Inside a tracked robot, a 2.3 kg battery lies in a side box and must not slide back into the body. Its end face is 151 mm long and 65 mm high, centred 55 mm above the floor, with two terminals 58 mm to one side of the centre. A foam pad, 56 mm long and 44 mm high, sits centred on that face; it is 6 mm thick and should be squeezed to 4. Two M4 studs rise from the floor 50 mm apart, evenly about the centre of the battery's face and 26 mm from it. Knocks on stairs reach 5 g, which makes 113 N. Owners remove the part with a spanner whenever they change a battery. 120 a year.

One bent angle on the two studs is enough. I cut it by laser from 3 mm 5052 aluminium and bend it once.

The upright is 77 mm high, so it backs the whole pad, whose top edge lies at that height. It is 80 mm wide, which supports the pad and still ends 18 mm short of the terminals, so the connectors stay free. It stands 4 mm from the battery and so squeezes the pad by a third, which holds the battery without rattle although cases differ a little.

The foot is 32 mm long and points away from the battery, where a spanner reaches the nuts. Its holes are 4.5 mm, 22 mm from the upright's face. A 5 g knock gives 113 N x 55 mm = 6.2 N m. With 71 mm of sheet left between and beside the holes, that is about 58 MPa, well below yield. The free corners have a 4 mm radius, as hands work around them.

The model, in CadQuery:

```python
"""Battery retainer. It stands on the floor at z = 0, centred on the battery at y = 0; its upright's face lies at x = 0, and the battery begins at x = 4."""

import cadquery as cq

SHEET, BEND_R = 3, 3
LID_R = 4
RETAINER_W, RETAINER_FOOT, RETAINER_H, RETAINER_STUDS = 80, 32, 77, ((-22, -25), (-22, 25))
CLEAR = {3: 3.4, 4: 4.5, 5: 5.5}


def bent_angle(width, height):
    """The section of a sheet bent at right angles: its outer corner at the origin, its legs along +x and +y."""
    return (
        cq.Sketch()
        .polygon([(0, 0), (width, 0), (width, SHEET), (SHEET, SHEET), (SHEET, height), (0, height), (0, 0)])
        .vertices(cq.selectors.NearestToPointSelector((SHEET, SHEET, 0)))
        .fillet(BEND_R)
        .reset()
        .vertices(cq.selectors.NearestToPointSelector((0, 0, 0)))
        .fillet(BEND_R + SHEET)
        .reset()
    )


section = bent_angle(RETAINER_FOOT, RETAINER_H)
retainer = (
    cq.Workplane(cq.Plane(origin=(0, 0, 0), xDir=(-1, 0, 0), normal=(0, 1, 0)))
    .placeSketch(section)
    .extrude(RETAINER_W / 2, both=True)
    .edges("|X and >Z")
    .fillet(LID_R)
    .edges("|Z and <X")
    .fillet(LID_R)
    .copyWorkplane(cq.Workplane("XY", origin=(0, 0, SHEET)))
    .pushPoints(RETAINER_STUDS)
    .hole(CLEAR[4])
)

result = retainer
```
